Each of an alternator's two thyristor modules gives off about 43 W, which this part must pass to the cooling air and to the housing under it. The module's flat, insulated base is 38 by 25.4 mm and 2 mm thick, with two M4 holes 30.1 mm apart along its length; under it lies a flat housing face, 39.5 mm long and centred along the module, that reaches 15.5 mm outward and 6.8 mm inward from the module's middle, with M4 threads in line that are 6 mm deep, and air enters through a window 20 mm long in the middle of that face. The module's base may lie up to 17 mm above the face, air comes in at up to 75 °C, and 40,000 are needed a year.

Air arrives from below in the middle, so the part stands on its fins like a comb: air rises between them and leaves at both ends. Fins of constant section suit an extrusion, and 6063-T6 conducts well. Each piece is sawn off, faced on top for the module and drilled.

It is 44 mm long, 29.4 mm wide and 16 mm high. The base is 3 mm thick and spreads the heat beyond the module's edges. Below it stand five fins on each side of a middle lane, 1.1 mm thick with 1.7 mm gaps and 13 mm deep. They offer about 11,000 mm² to the air, and most of their tips pass some heat to the housing.

The 4.8 mm lane lets the module's screws through without cutting a fin. The height suits a stock screw: 25 mm less a 1 mm washer, the 2 mm module base and 16 mm leaves 6 mm, the full depth of the thread.

The model, in build123d:

```python
"""Thyristor heat sink."""

from build123d import *

ROOT_R = 1.5
COMB_L, COMB_H, COMB_BASE = 44, 16, 3  # a thyristor's heat sink
COMB_FINS, COMB_FIN_T, COMB_GAP, COMB_LANE = 5, 1.1, 1.7, 4.8  # on each side of the lane that the screws pass
COMB_W = COMB_LANE + 2 * (COMB_FINS * (COMB_FIN_T + COMB_GAP) - COMB_GAP)
THYRISTOR_HOLE_PITCH = 30.1
CLEAR = {3: 3.4, 4: 4.5, 5: 5.5, 6: 6.6}


def comb_profile(stock=0):
    """The extrusion, standing on its fins."""
    pitch, depth = COMB_FIN_T + COMB_GAP, COMB_H - COMB_BASE
    with BuildSketch() as sketch:
        Rectangle(COMB_W, COMB_H + stock, align=(Align.CENTER, Align.MIN))
        RectangleRounded(COMB_LANE, 2 * depth, ROOT_R, mode=Mode.SUBTRACT)
        with GridLocations((COMB_W + COMB_LANE) / 2, 0, 2, 1):
            with GridLocations(pitch, 0, COMB_FINS - 1, 1):
                SlotOverall(2 * depth, COMB_GAP, 90, mode=Mode.SUBTRACT)
    return sketch.sketch


with BuildPart() as part:
    extrude(Plane.YZ * comb_profile(), COMB_L / 2, both=True)
    with GridLocations(THYRISTOR_HOLE_PITCH, 0, 2, 1):
        Hole(CLEAR[4] / 2)

result = part.part
```
